Between the two posts of a serving robot, 388 mm apart, a cross-member carries the lowest tray with 10 kg of dishes. Take the tray's underside, midway between the posts, as datum. From each post a ledge reaches in by 33 mm; it is 70 mm wide, its top lies 4 mm below the tray, and it has M5 threads at x = ±172, y = ±22. The posts' spacing can be off by 1.5 mm at each end. The tray has countersunk M4 holes at (±154, ±24), screwed from above, and 12 mm holes over the ledges' screws. Dishes get set down hard, spills reach it, and 2,000 are wanted each year.

Laid flat, a 4 mm strip would fit between ledge and tray, but with 98 N in the middle of the 344 mm span it would sag about 2.5 mm. With both long edges folded down to 18 mm, the same sheet sags little more than 0.1 mm and sees 13 MPa. So it is a shallow channel in 4 mm 5052 aluminium, laser-cut with two bends.

It is 90 mm wide. Between the bends, with their 5 mm inside radius, 72 mm stay flat, and the 70 mm ledge fits there. The beam drops over both ledges and can't slip off while it is being screwed down.

At 385 mm it is 1.5 mm short at each end, and its four screw slots allow the same 1.5 mm either way. The tray is screwed to the beam, so its holes have to allow as much round the screws' heads. Round the 9.5 mm button head of an M5 screw, 12 mm holes leave only 1.25 mm, so at the full 1.5 mm the tray fouls the heads by 0.25 mm. The tray's designer is therefore asked to open those four holes to 13 mm. That leaves 1.75 mm round the heads, and 7 mm of sheet between each hole and the countersink beside it. Four clinch nuts take the tray's screws, so nobody has to hold a nut under the tray. Powder coating stands up to spills.

CAD program (build123d, mm):

```python
"""Narrow beam."""

import math
from build123d import *

SIDES = (-1, 1)


def four(x, y, about=(0, 0)):
    return [(about[0] + i * x, about[1] + j * y) for j in SIDES for i in SIDES]


CLEAR = {3: 3.4, 3.5: 3.9, 4: 4.5, 5: 5.5, 6: 6.6}  # ISO 273 medium
CLINCH = {4: (5.4, 7.9, 2), 5: (6.4, 8.7, 2), 6: (8.7, 11, 4)}  # self-clinching nuts: shank, body, height
TOP_Z = 231
LEAN = 7
WIDTH = 480
STEP = 17
UPRIGHT_W = 29
WIDE_X = (WIDTH - UPRIGHT_W) / 2
NARROW_X = WIDE_X - STEP
LOW_CRANK = 162
HIGH_CRANK = 652
TRAYS = {"bottom": (382, 420, -10, 288), "middle": (414, 470, 4, 562), "top": (414, 496, 20, 803)}
BEAM_W, BEAM_H, BEAM_T, BEAM_R = 90, 18, 4, 5
TAB_DROP = 25
SHELF_SCREW_EDGE = 22
SHELF_SCREW_Y = 22
BEAM_PLAY = 1.5
TRAY_SCREW_EDGE, TRAY_SCREW_Y = 40, 24  # from the post's face, and from the beam's middle line


def outline(points):
    """A face through corners (x, y) or (x, y, radius)."""
    spots = [Vector(*p[:2]) for p in points]
    radii = [p[2] if len(p) > 2 else 0 for p in points]
    if sum(a.cross(b).Z for a, b in zip(spots, spots[1:] + spots[:1])) < 0:
        spots, radii = spots[::-1], radii[::-1]
    corners = []
    for before, here, after, r in zip(spots[-1:] + spots, spots, spots[1:] + spots[:1], radii):
        u, v = (before - here).normalized(), (after - here).normalized()
        half = math.radians(u.get_angle(v)) / 2
        reach = r / math.tan(half)
        corners.append((here + u * reach, here + (u + v).normalized() * (r / math.sin(half) - r), here + v * reach) if r else (here,))
    edges = []
    for corner, following in zip(corners, corners[1:] + corners[:1]):
        if len(corner) == 3:
            edges.append(Edge.make_three_point_arc(*corner))
        if (corner[-1] - following[0]).length > 1e-6:
            edges.append(Edge.make_line(corner[-1], following[0]))
    return Face(Wire(edges))


def beside(points, by, radius=0):
    """The line that runs `by` to the left of points; their bends have that radius."""
    spots = [Vector(*p) for p in points]
    ways = [(b - a).normalized() for a, b in zip(spots, spots[1:])]
    line = []
    for spot, u, v in zip(spots, ways[:1] + ways, ways + ways[-1:]):
        at = spot + Vector(-(u + v).Y, (u + v).X) * (by / (1 + u.dot(v)))
        turn = u.cross(v).Z
        line.append((at.X, at.Y, radius - by * math.copysign(1, turn) if radius and abs(turn) > 1e-9 else 0))
    return line


def folded(middle, t, radius=None):
    """The edge view of sheet bent along its middle line; the inside radius is one thickness unless given."""
    r = (radius or t) + t / 2
    return outline(beside(middle, t / 2, r) + beside(middle, -t / 2, r)[::-1])


def holes(spots, d, start, end, plane=Plane.XY):
    """Plain holes in the part that is being built."""
    add([Solid.make_cylinder(d / 2, end - start, Plane(plane.from_local_coords((*p, start)), z_dir=plane.z_dir)) for p in spots], mode=Mode.SUBTRACT)


def middle_x(s):
    return WIDE_X if LOW_CRANK <= s <= HIGH_CRANK else NARROW_X


def inner_x(s):
    return middle_x(s) - UPRIGHT_W / 2


def tray_row(level):
    """Where along the mast a tray's brackets are screwed on."""
    return (TRAYS[level][3] - TAB_DROP - TOP_Z) / math.cos(math.radians(LEAN))


def beam_nuts(level):
    return four(inner_x(tray_row(level)) - TRAY_SCREW_EDGE, TRAY_SCREW_Y)


def beam_slots(level):
    return four(inner_x(tray_row(level)) - SHELF_SCREW_EDGE, SHELF_SCREW_Y)


level = "bottom"

y, z = (BEAM_W - BEAM_T) / 2, -BEAM_T / 2
with BuildPart() as beam:
    with BuildSketch(Plane.YZ):
        add(folded([(-y, -BEAM_H), (-y, z), (y, z), (y, -BEAM_H)], BEAM_T, BEAM_R))
    extrude(amount=inner_x(tray_row(level)) - BEAM_PLAY, both=True)
    fillet(beam.edges().filter_by(Axis.Y).group_by(Axis.Z)[0], 4)
    holes(beam_nuts(level), CLINCH[4][0], -BEAM_T, 0)
    with BuildSketch():
        with Locations(beam_slots(level)):
            SlotCenterToCenter(2 * BEAM_PLAY, CLEAR[5])
    extrude(amount=-BEAM_T, mode=Mode.SUBTRACT)

result = beam.part
```
